Each rotor motor of our aircraft needs a seat on its arm. The arm is a 50 mm square tube with thin walls, and a second motor is seated the same way on the opposite face. Neither seat may reach past the tube's mid-height.

The datum is the tube's face, under the motor's axis. Two M6 bolts cross the tube from side to side, 12.5 mm below the face and 10 mm either side of the axis along the tube. They run in solid spacers 50.4 mm long and are tightened to 6 N m. The motor has four M6 threads on an 80 mm circle, at 45° to the tube, and a 39.9 mm spigot 3 mm long.

One rotor pulls with less than 600 N, and its torque peaks at 35 N m. Propeller wash and vibration are constant. We build 160 a year.

The seat has to hold the motor square on a thin tube, so I mill a saddle from 7075-T6 and anodise it.

Its plate is 78 mm square and 8 mm thick, with a 40 mm bore that centres the spigot. The motor screws are countersunk from below, because their heads partly lie over the tube. The motor is therefore screwed on first, before the saddle goes onto the arm.

Two cheeks, 50.5 mm apart, straddle the tube. They are 24.5 mm deep, so opposite saddles stay 1 mm apart. The cross bolts clamp the cheeks onto the spacers, not onto the thin wall.

The pull puts 600 / 4 = 150 N on each shear face of the bolts. The torque asks 35 / 0.02 = 1,750 N of each bolt along its length. At 6 N m a bolt clamps with about 6 / (0.2 x 0.006) = 5 kN, so the joint stays shut. The cheeks are 40 mm long and end just short of the motor screws.

CAD program (build123d, mm):

```python
"""Motor mount. A saddle on the tube (z = 0). The motor is screwed to it first, then bolts pass through both cheeks."""

import math
from build123d import *

ARM = (50, 50, 3)
HALF = ARM[0] / 2
MOTOR_PCD = 80
PILOT_D = 40
MOUNT, MOUNT_T, CHEEK_L, CHEEK_T, CHEEK_H = 78, 8, 40, 5.5, 24.5
MOUNT_BOLT_X, MOUNT_BOLT_Z, MOUNT_SINK = 10, 12.5, 13.6
SOCKET = 50.5
MOUTH = 0.8
BOLT_HOLE = 6.6


def heading(degrees):
    return Vector(math.cos(math.radians(degrees)), math.sin(math.radians(degrees)), 0)


def ring(count, pcd, first=0):
    return [tuple(heading(first + 360 * k / count) * (pcd / 2))[:2] for k in range(count)]


MOTOR_SCREWS = ring(4, MOTOR_PCD, 45)

with BuildPart() as part:
    with BuildSketch():
        RectangleRounded(MOUNT, MOUNT, 10)
        Circle(PILOT_D / 2, mode=Mode.SUBTRACT)
    extrude(amount=MOUNT_T)
    with BuildSketch():
        with Locations(*[(0, hand * (SOCKET + CHEEK_T) / 2) for hand in (-1, 1)]):
            RectangleRounded(CHEEK_L, CHEEK_T, 2)
    extrude(amount=-CHEEK_H)
    chamfer(part.edges().group_by(Axis.Z)[0], MOUTH)
    with Locations(*[Pos(x, y) * Rot(180, 0, 0) for x, y in MOTOR_SCREWS]):
        CounterSinkHole(BOLT_HOLE / 2, MOUNT_SINK / 2, depth=MOUNT_T, counter_sink_angle=90)
    with Locations(*[Plane.XZ * Pos(x, MOUNT_BOLT_Z - HALF) for x in (-MOUNT_BOLT_X, MOUNT_BOLT_X)]):
        Hole(BOLT_HOLE / 2)

result = part.part
```
